- Stands on a manipulator's roof. It takes oil from the supply hose through a filter, past two accumulators and on to the valves, and passes the return oil back.
- Datum: roof top; x to the right of the spindle's centre line, y rearward from the front wall.
- Hoses arrive from the right: pressure and return, M27x2.
- Tubes to the valve block leave on the left: pressure and return, M27x2 elbows.
- The valve block stands from x -330 rightward, y 900 to 1310.
- Filter: 132 square foot, ports 70 apart, four M10 screws at 108 x 108; 323 high.
- Accumulators: two, 145 diameter, 272 high, M27x2 stud below.
- Roof: 30 mm plate that can be tapped M12. Behind the block a hood rises from it at y 1440, so rear plugs go in before the block is set down.
- 160 bar; peaks of about 180 l/min. The relief valve and the accumulators' drain are at the pump station.
- Warm, with falling scale. 6 a year.

One drilled block spares pipe joints under hammer shock. C45 billet holds 160 bar with ease; chemical nickel plating, which also coats deep bores, keeps rust off its faces and out of its galleries.

Two 22 mm galleries run lengthwise, 70 mm apart, right under the filter's two ports. One is dirty, one clean. Each is drilled from both ends, 275 deep, and plugged. Both accumulators stand over the clean one, so they give out filtered oil. The block has no drain of its own: they empty backward through the filter to the pump station, so the filter must have a reverse-flow valve that leads this oil round its element. Backward flow can burst the element, and a clogged one lets the pressure off only slowly. Before loosening anything here, stop the pump, open that drain and wait until a gauge on the pressure line shows zero. The return is a separate 22 mm hole straight across, 16 mm below them.

The right-hand ports lie at y 1340 and 1392, behind the valve block's end. Under the filter the block is milled down from 180 to 100, which puts the filter's top at 423, below the accumulators' 452. Four M12 screws sit in deep counterbores and clamp only the lowest 50 mm, so they stay short.

The pressure outlet narrows to 13 mm. At 180 l/min that is about 23 m/s, a velocity head of some 2.2 bar, which I accept over so short a way.

CAD program (build123d, mm):

```python
"""Supply manifold. Oil comes in at the right, passes the filter and both accumulators, and leaves at the left."""

from build123d import *

CLEAR = {6: 6.6, 8: 9, 10: 11, 12: 13.5, 16: 17.5, 20: 22}
HEAD_ROOM = {6: 11, 8: 15, 10: 17, 12: 20, 16: 26}
PORT, SMALL_PORT = 27, 18  # ISO 9974 ports M27x2 and M18x1.5: the stud's soft seal bears on a spot face
SPOT, SPOT_D = 1, {PORT: 34, SMALL_PORT: 25}


def grid(xs, ys):
    return [(x, y) for x in xs for y in ys]


def both(*sizes):
    return [side * size for size in sizes for side in (-1, 1)]


SUPPLY_X, SUPPLY_Y, SUPPLY_H, SUPPLY_STEP = (-555, -335), (880, 1070, 1430), 180, 100
FLASK_X = -505
FLASK_Y = (1175, 1360)
FILTER_AT = (-470, 965)
FILTER_PORT = 35
FILTER_HOLES = grid(both(54), both(54))
GALLERY_D, GALLERY_Z, SUPPLY_INLET_Y, RETURN_Y = 22, 70, 1392, 1340
SUPPLY_HOLES = grid((-470, -365), (1110, 1270))
PRESSURE_Z = 150
RETURN_Z = 32


def top(z):
    return Plane.XY.offset(z)


def drilled(planes, points, d, depth):
    """Plain or tapped holes; a thread is drawn at its major diameter."""
    with Locations(*(planes if isinstance(planes, list) else [planes])), Locations(*points):
        Hole(d / 2, depth)


def counterbored(plane, points, m, depth, sink):
    with Locations(plane), Locations(*points):
        CounterBoreHole(CLEAR[m] / 2, HEAD_ROOM[m] / 2, sink, depth)


def port(plane, points, depth, d=GALLERY_D, thread=PORT):
    drilled(plane, points, SPOT_D[thread], SPOT)
    drilled(plane, points, thread, 22)
    drilled(plane, points, d, depth)


def block_face(axis, at):
    """A side of a manifold; its points are (along, up)."""
    return Plane.YZ.offset(at) if axis == "x" else Plane.XZ.offset(-at)


FILTER_IN, FILTER_OUT = FILTER_AT[0] + FILTER_PORT, FILTER_AT[0] - FILTER_PORT

(left, right), (nose, step, tail) = SUPPLY_X, SUPPLY_Y
with BuildPart() as block:
    with BuildSketch(Plane.YZ.offset(left)):
        Polygon((nose, 0), (tail, 0), (tail, SUPPLY_H), (step, SUPPLY_H), (step, SUPPLY_STEP), (nose, SUPPLY_STEP), align=None)
    extrude(amount=right - left)
    for x in (FILTER_IN, FILTER_OUT):
        for y in (nose, tail):
            port(block_face("y", y), [(x, GALLERY_Z)], (tail - nose) / 2)
        drilled(top(SUPPLY_STEP), [(x, FILTER_AT[1])], 15, SUPPLY_STEP - GALLERY_Z)
    for y in FLASK_Y:
        port(top(SUPPLY_H), [(FLASK_X, y)], SUPPLY_H - GALLERY_Z, d=15)
    port(block_face("x", right), [(SUPPLY_INLET_Y, GALLERY_Z)], right - FILTER_IN, d=15)
    port(block_face("x", left), [(FLASK_Y[1], PRESSURE_Z)], FLASK_X - left, d=13)
    port(block_face("x", left), [(RETURN_Y, RETURN_Z)], right - left)
    port(block_face("x", right), [(RETURN_Y, RETURN_Z)], right - left)
    drilled(Plane((*FILTER_AT, SUPPLY_STEP)), FILTER_HOLES, 10, 18)
    counterbored(top(SUPPLY_H), SUPPLY_HOLES, 12, SUPPLY_H, SUPPLY_H - 50)

result = block.part
```
